Maintenance staff padlock a switch handle in its off position. The shackle joins a plate on the handle to this part, which stays fixed on the box. Annual need is 3,000, for dry indoor use.

Distances are from the handle's pivot, along its short arm when off; heights are from the box's top plate.

- Top plate: 1.5 mm steel, with two 4.1 mm holes 47 mm out, 7 mm either side of the arm's centreline.
- Handle's plate: sweeps out to 32 mm. Its shackle holes are 19.5 mm up, 9 mm either side of the centreline.
- Handle bar: passes over at 35.75 mm.
- A screw head on the top plate begins 61.5 mm out.

The shackle is 8 mm thick and points at the pivot. A 150 N pull on the handle, 135 mm from its pivot, must not free it.

What matters here is an upright face just outside the handle's sweep, on a foot that fits before the screw head. A single bend in 2 mm S355 does this; the piece is laser-cut, bent and zinc plated.

The upright's inner face is 35 mm from the pivot, 3 mm beyond the sweep. It rises 30 mm and so stays 5.75 mm below the handle bar. Its top corners are rounded to 4 mm. The foot points away from the pivot and ends at 56 mm, 5.5 mm short of the screw head. Two 4 mm rivets hold it, so the bracket cannot simply be unscrewed to defeat the padlock.

Two 9 mm holes match those on the handle. The pull puts about 150 × 135 / 36 = 563 N on the shackle, sideways. The upright takes this across its 38 mm width, with 563 × 17.5 / 481 = 20 MPa above the foot.

The model, in CadQuery:

```python
"""Padlock bracket."""

import cadquery as cq

SHEET = 1.5
PLATE = 2
RIVET_HOLE = 4.1
MID = 160
HEIGHT = 278
HIGH = MID + HEIGHT / 2
TOP = HIGH + SHEET
SHACKLE, SHACKLE_Y, SHACKLE_Z, PADLOCK_RIVETS = 9, 9, 320, [(-47, -7), (-47, 7)]

# The inside radius of the bend is one thickness
INSIDE, OUTSIDE = PLATE, 2 * PLATE
BACK = -35

result = (
    cq.Workplane("XZ")
    .moveTo(-56, 0)
    .lineTo(BACK - OUTSIDE, 0)
    .tangentArcPoint((BACK, OUTSIDE), relative=False)
    .lineTo(BACK, 30)
    .lineTo(BACK - PLATE, 30)
    .lineTo(BACK - PLATE, PLATE + INSIDE)
    .tangentArcPoint((BACK - PLATE - INSIDE, PLATE), relative=False)
    .lineTo(-56, PLATE)
    .close()
    .extrude(38 / 2, both=True)
    .edges("|X and >Z")
    .fillet(4)
    .faces("<Z")
    .workplane(origin=(0, 0, 0))
    .pushPoints(PADLOCK_RIVETS)
    .hole(RIVET_HOLE)
    .faces(">X")
    .workplane(origin=(0, 0, 0))
    .pushPoints([(-SHACKLE_Y, SHACKLE_Z - TOP), (SHACKLE_Y, SHACKLE_Z - TOP)])
    .hole(SHACKLE)
)
```
